The encoder at the rear of a 56.4 mm square motor needs a cover against dust and fingers that service staff can take off while the encoder's lead stays connected. From the motor's end face, a recess 53.4 mm square, its corners cut off by 9 mm, goes 6.5 mm in; its top and bottom walls have grooves 7 mm wide and 0.5 mm deep, 13 mm either side of the middle, starting 4.5 mm in, and a key 3 mm wide and 1.5 mm high stands on the right-hand wall, seen from outside, 13 mm above the middle. Outward of that face the encoder's parts reach 7 mm, and the lead, 4.7 mm in diameter, leaves upward with its centre 4 mm out; a grommet on it, 4.7 mm wide and 5 mm at the motor's face, fills the gap between the lead and that face, and its flange inside the cover, 1 mm thick, begins 1.95 mm below the motor's top and reaches 7.15 mm out. The actuator's body lies 31.5 mm below the motor's axis; 4,000 a year, indoors, beside a warm motor.

A shallow tray with snap hooks does the job without screws, so it is moulded in PC-ABS, which is tough and stands the motor's warmth.

It is flush with the motor at 56.4 mm square, so it clears the body below by 3.3 mm. At 9 mm deep with a 1.8 mm floor, it leaves 0.2 mm over the encoder's parts, but only 0.05 mm over the grommet's flange, and the 0.6 mm fillet round the floor cuts about 0.2 mm into the flange's edge. The flange must be cut flat on that side, 6.7 mm out, to clear both.

Four hooks, 6 mm wide and 1.1 mm thick, reach 5.8 mm into the recess and catch 0.4 mm behind the grooves' edges. Bending strain is about 1.5 × 1.1 × 0.4 / 5² = 2.6 %, acceptable for rare opening but to be tested. The barbs are ramped both ways, so a pull releases them.

Three tabs centre the cap sideways. The fourth place is left for the key, which stops the cap going on turned. The notch for the lead is open to the rim, so the cap slides off past it; the lead's grommet closes it against dust.

The part in FreeCAD (millimetres):

```python
"""Encoder cap. A tray with four hooks, three tabs that centre it, and a notch for the lead; the barbs are ramped both ways, so that it can be pulled off.

The origin is on the motor's axis, in the cap's outside; Z points into the motor, whose end face is at Z = 9, and Y points up.
"""

import math

import FreeCAD as App
import Part
from FreeCAD import Vector

lead_in = 0.5
motor_w = 56.4
cap_y = 542.5
bell_y = 551.5
recess_w = 53.4
cap_wall, cap_r, cap_play = 1.8, 1.2, 0.1
hook_x, hook_w, hook_t, hook_l, barb, barb_l, barb_ramp = 13, 6, 1.1, 5.8, 0.4, 1.3, 0.45
tab_w = 3
tab_l = 2.5
tabs = [(1, hook_x), (1, -hook_x), (-1, -hook_x)]
sleeve_od = 4.7
encoder_lead_y = 547.5
cap_l = bell_y - cap_y
cap_room = recess_w - 2 * (hook_t + cap_play)


def lead_notch(margin=0):
    """The way of the encoder's lead through the cap's wall: round about the lead, and open toward the rim, which is the sketch's +Y and the cap's +Z."""
    r, rim, flare = sleeve_od / 2 + margin, bell_y - encoder_lead_y, 0.15
    a, b = Vector(-r, 0, 0), Vector(r, 0, 0)
    c, d = Vector(r + flare, rim, 0), Vector(-r - flare, rim, 0)
    return Part.Face(Part.Wire([
        Part.Arc(a, Vector(0, -r, 0), b).toShape(),
        Part.LineSegment(b, c).toShape(),
        Part.LineSegment(c, d).toShape(),
        Part.LineSegment(d, a).toShape(),
    ]))


def prism(points, direction):
    """A closed polygon, extruded."""
    return Part.Face(Part.makePolygon(points + points[:1])).extrude(direction)


def tapered_square(width, r, z, taper):
    """A square block with round corners, from the rim down to z, where it is narrower by the taper."""
    c = width / 2 - r
    low = r - (cap_l - z) * math.tan(math.radians(taper))
    side = prism([Vector(-c - low, -c, z), Vector(c + low, -c, z),
                  Vector(c + r, -c, cap_l), Vector(-c - r, -c, cap_l)], Vector(0, 2 * c, 0))
    corner = Part.makeCone(low, r, cap_l - z, Vector(c, c, z), Vector(0, 0, 1), 90)
    parts = [side.rotated(Vector(0, 0, 0), Vector(0, 0, 1), 90)]
    parts += [corner.rotated(Vector(0, 0, 0), Vector(0, 0, 1), angle) for angle in (0, 90, 180, 270)]
    return side.multiFuse(parts).removeSplitter()


def root(x, y, w, d):
    """The root of a hook or tab, from the rim down into the cap's floor, where it is wider."""
    wires = []
    for z, grow in ((cap_l, 0), (1, (cap_l - 1) * math.tan(math.radians(1)))):
        u, v = w / 2 + grow, d / 2 + grow
        wires.append(Part.makePolygon([Vector(x + i * u, y + j * v, z)
                                       for i, j in ((-1, -1), (1, -1), (1, 1), (-1, 1), (-1, -1))]))
    return Part.makeLoft(wires, True, True)


face, catch = recess_w / 2 - cap_play, hook_l - barb_l

cap = tapered_square(motor_w, cap_r + 0.3, 0, 0.7)
cap = cap.makeFillet(cap_r, [e for e in cap.Edges if abs(e.CenterOfMass.z) < 0.001])
cap = cap.cut(tapered_square(motor_w - 2 * cap_wall, 1, cap_wall, 1))
cap = cap.makeFillet(0.6, [e for e in cap.Edges if abs(e.CenterOfMass.z - cap_wall) < 0.001])

roots = [root(x, side * (cap_room / 2 + hook_t), hook_w, 2 * hook_t) for x in (-hook_x, hook_x) for side in (1, -1)]
roots += [root(side * face, y, 2 * hook_t, tab_w) for side, y in tabs]
cap = cap.multiFuse(roots).removeSplitter()

clips = []
for side, at in tabs:
    clips.append(prism([Vector(side * x, at - tab_w / 2, cap_l + z)
                        for x, z in ((face - hook_t, 0), (face, 0), (face, tab_l - 1), (face - lead_in, tab_l), (face - hook_t + 0.05, tab_l))],
                       Vector(0, tab_w, 0)))
for side in (1, -1):
    hook = prism([Vector(-hook_w / 2, side * y, cap_l + z)
                  for y, z in ((face - hook_t, 0), (face, 0), (face, catch), (face + barb + 0.1, catch + barb_ramp),
                               (face + barb + 0.1, catch + barb_ramp + 0.1), (face - 0.1, hook_l), (face - hook_t + 0.1, hook_l))],
                 Vector(hook_w, 0, 0))
    clips += [hook.translated(Vector(x, 0, 0)) for x in (-hook_x, hook_x)]
cap = cap.multiFuse(clips).removeSplitter()

notch = lead_notch().rotated(Vector(0, 0, 0), Vector(1, 0, 0), 90).translated(Vector(0, 0, encoder_lead_y - cap_y))
cap = cap.cut(notch.extrude(Vector(0, motor_w, 0))).removeSplitter()

result = cap
Part.show(result)
```
